We need the seal between a filter fan's plastic housing and the cabinet wall, to IP54, from -10 to +55 °C. All positions are in mm from the housing's centre.

The housing's flange is 102 square, and the front cover's rim round it is 105 square with 3 mm corners. The body behind the flange is 91.5 square with corners cropped by 6. The wall's cut-out is 92 to 92.8 square. Once latched, flange and wall stand about 0.7 apart, and the latches should carry no more than 30 N from the seal.

Four openings at the top and bottom of the body must be shut too. Each is 13.7 wide, centred 29.5 left or right, and reaches from 40 to 48.2 up or down. Latch tips stand 1.7 behind the flange there. The latches measure 96 over all, and the seal has to pass over them. Optional 3 mm screws sit on a 92 square, for a wall whose cut-out has chamfered corners; a skin shuts their holes in the flange until then. Quantity: 20,000 a year.

A 0.7 mm gap and a 30 N limit call for something soft. I choose skinned foam, 1 mm thick, squeezed by 30%. At about 10 kPa, the 105² - 92² = 2,560 mm² on the wall push back with 26 N. The foam also stretches over the 96 mm latches.

It is a flat piece cut on a steel-rule die. The outline follows the 105 mm rim and the window follows the 91.5 mm body, which leaves a frame 6.75 mm wide.

Four tabs in the same piece shut the openings together with the frame, so no separate plugs are needed. Each is 14.1 mm wide, 0.2 mm over the opening on either side, so the walls pinch it. At 1 mm thick it lies 0.7 mm clear of the latch tips while the latches are unbent. The tabs' corners have 0.5 mm radii for the bent rule.

Four 3 mm holes on the 92 mm square let the optional screws through.

The part in build123d (millimetres):

```python
"""Gasket."""

from build123d import *

PLAY = 0.2
CORNERS = [(1, 1), (-1, 1), (-1, -1), (1, -1)]
BEZEL = 105
BEZEL_R = 3
BODY = 91.5
BODY_CORNER = 6
BODY_R = 3
FIX_PITCH = 92
FIX_HOLE = 3
CLIP_X = 29.5
CLIP_WIDTH = 11.5
CLIP_GAP = 1
CLIP_ROOT = 40
WINDOW = CLIP_WIDTH + 2 * CLIP_GAP + PLAY
GASKET_T, RULE_R = 1, 0.5


def gasket_window():
    """Corners (x, y, radius) of the gasket's opening."""
    # four tabs, pinched between the openings' walls, shut the flange under the latches
    edge, corner, tip = BODY / 2, BODY / 2 - BODY_CORNER, CLIP_ROOT - PLAY
    outer, inner = CLIP_X + WINDOW / 2 + PLAY, CLIP_X - WINDOW / 2 - PLAY
    quarter = [(edge, corner, BODY_R), (corner, edge, BODY_R), (outer, edge, RULE_R), (outer, tip, RULE_R), (inner, tip, RULE_R), (inner, edge, RULE_R)]
    return [(sx * x, sy * y, radius) for sx, sy in CORNERS for x, y, radius in quarter[::sx * sy]]


with BuildPart() as gasket:
    with BuildSketch() as outline:
        RectangleRounded(BEZEL, BEZEL, BEZEL_R)
        Polygon(*[(x, y) for x, y, _ in gasket_window()], mode=Mode.SUBTRACT)
        for x, y, radius in gasket_window():
            fillet(outline.vertices().sort_by_distance((x, y))[0], radius)
        with GridLocations(FIX_PITCH, FIX_PITCH, 2, 2):
            Circle(FIX_HOLE / 2, mode=Mode.SUBTRACT)
    extrude(amount=GASKET_T)

result = gasket.part
```
